The moving beam of our 2 m hand shear is built round one long plate, which holds the upper blade. The beam slopes 3 degrees. Measure along the cutting edge from its middle, and up from it.

On the front sits the blade, 2,030 x 60 x 10 mm, with M10 screws 30 up at ±122.5, ±367.5, ±612.5, ±857.5 and ±985. The rear 3 mm of its upper side is a land 59.4 up. A filler strip covers the front from 60.2 up. On the back come a tube from 55 to 105 up, which stiffens the beam sideways, braces below it, and two gauge brackets at ±915, 24 up. The ends meet upright slider faces that stand 2,040 mm apart, measured level.

The cut lifts with 1,954 N at any point; the blades overlap by at least 2 mm at the bottom. The beam is hoisted in from above by two M8 eye bolts and a sling round its middle. 300 a year.

Upward force is what this plate must carry, so it stands on edge: S235, 15 mm thick and 130 mm high, laser-cut. With 1,954 N at mid length it bends 1,954 x 2,040³ / 48EI = 0.7 mm even without the tube. That is harmless with 2 mm of overlap.

The blade's seat is cut 3 mm into the front. Its shoulder, 59.4 mm above the cutting edge, takes the cutting force. The 12 mm left behind the seat holds the M10 threads. Seat and threads are machined only after the beam has been welded and stress-relieved, because tube, braces and brackets would pull a finished seat crooked.

The plate starts 10 mm above the cutting edge and ends at 140 mm. Both ends are cut 3 degrees off square, so that they stand upright against the sliders while the plate slopes. Two M8 threads, 16 mm deep in the top edge at ±500 mm, take the eye bolts.

The part in OpenSCAD (millimetres):

```openscad
// Beam plate. x runs along the cutting edge and z up from it; the ends stand upright in the machine.

$fn = 96;
eps = 0.01;

SIDES = [-1, 1];
RAKE = 3;
CUTTER_R = 20;  // the face mill for which the seats of the welded bed and beam leave room
BLADE_L = 2030;
BLADE_H = 60;
BLADE_T = 10;
BLADE_BEVEL = 5;
REBATE = 3;
BLADE_PITCH = 245;
BLADE_ROW = 8;
BLADE_END_SCREW = 985;
BLADE_SCREWS = concat(
    [-BLADE_END_SCREW],
    [for (k = [0 : BLADE_ROW - 1]) (k - (BLADE_ROW - 1) / 2) * BLADE_PITCH],
    [BLADE_END_SCREW]
);
BLADE_SEAT = BLADE_H - (BLADE_T - REBATE) * tan(BLADE_BEVEL);  // from the edge to the shoulder
BEAM_T = 15;
BEAM_LOW = 10;
BEAM_HIGH = 140;
SEAT_RUN = BLADE_L / 2 + 2;  // how far the centre of the seat's cutter goes each way
LIFT_X = 500;
LIFT_TAP = 16;  // M8 for eye bolts
SLIDER_IN = 1020;
PITCH = [[6, 1], [8, 1.25], [10, 1.5], [12, 1.75], [16, 2]];
TAP_DRILL = [[6, 5], [8, 6.8], [10, 8.5], [12, 10.2], [16, 14]];

function drill_point(d) = d / 2 / tan(59);

// To the tip of the tap drill, which runs three pitches past a blind thread.
function core_depth(d, depth) =
    depth + 3 * lookup(d, PITCH) + drill_point(lookup(d, TAP_DRILL));

// The room of a tapped hole, down from z = 0.
module blind_thread(d, depth) {
    core = lookup(d, TAP_DRILL) / 2;
    tip = core_depth(d, depth);
    rotate_extrude()
        polygon([
            [0, eps], [0, -tip], [core, drill_point(2 * core) - tip],
            [core, -depth], [d / 2, -depth], [d / 2, eps]
        ]);
}

// What the cutter clears for the upper blade, along the edge and up from it. It runs out in both sliders.
module seat_sweep() {
    offset(r = CUTTER_R)
        offset(delta = -CUTTER_R)
            translate([-SEAT_RUN - CUTTER_R, -CUTTER_R])
                square([2 * (SEAT_RUN + CUTTER_R), BLADE_SEAT + CUTTER_R]);
}

function end(side, z) = [side * SLIDER_IN / cos(RAKE) + z * tan(RAKE), z];

module plate() {
    difference() {
        translate([0, BEAM_T, 0])
            rotate([90, 0, 0])
                linear_extrude(BEAM_T)
                    polygon([end(-1, BEAM_LOW), end(1, BEAM_LOW), end(1, BEAM_HIGH), end(-1, BEAM_HIGH)]);

        translate([0, REBATE, 0])
            rotate([90, 0, 0])
                linear_extrude(REBATE + eps)
                    seat_sweep();

        for (x = BLADE_SCREWS)
            translate([x, BEAM_T + eps, BLADE_H / 2])
                rotate([90, 0, 0])
                    cylinder(r = 5, h = BEAM_T + 2 * eps);  // M10

        for (side = SIDES)
            translate([side * LIFT_X, BEAM_T / 2, BEAM_HIGH])
                blind_thread(8, LIFT_TAP);
    }
}

plate();
```
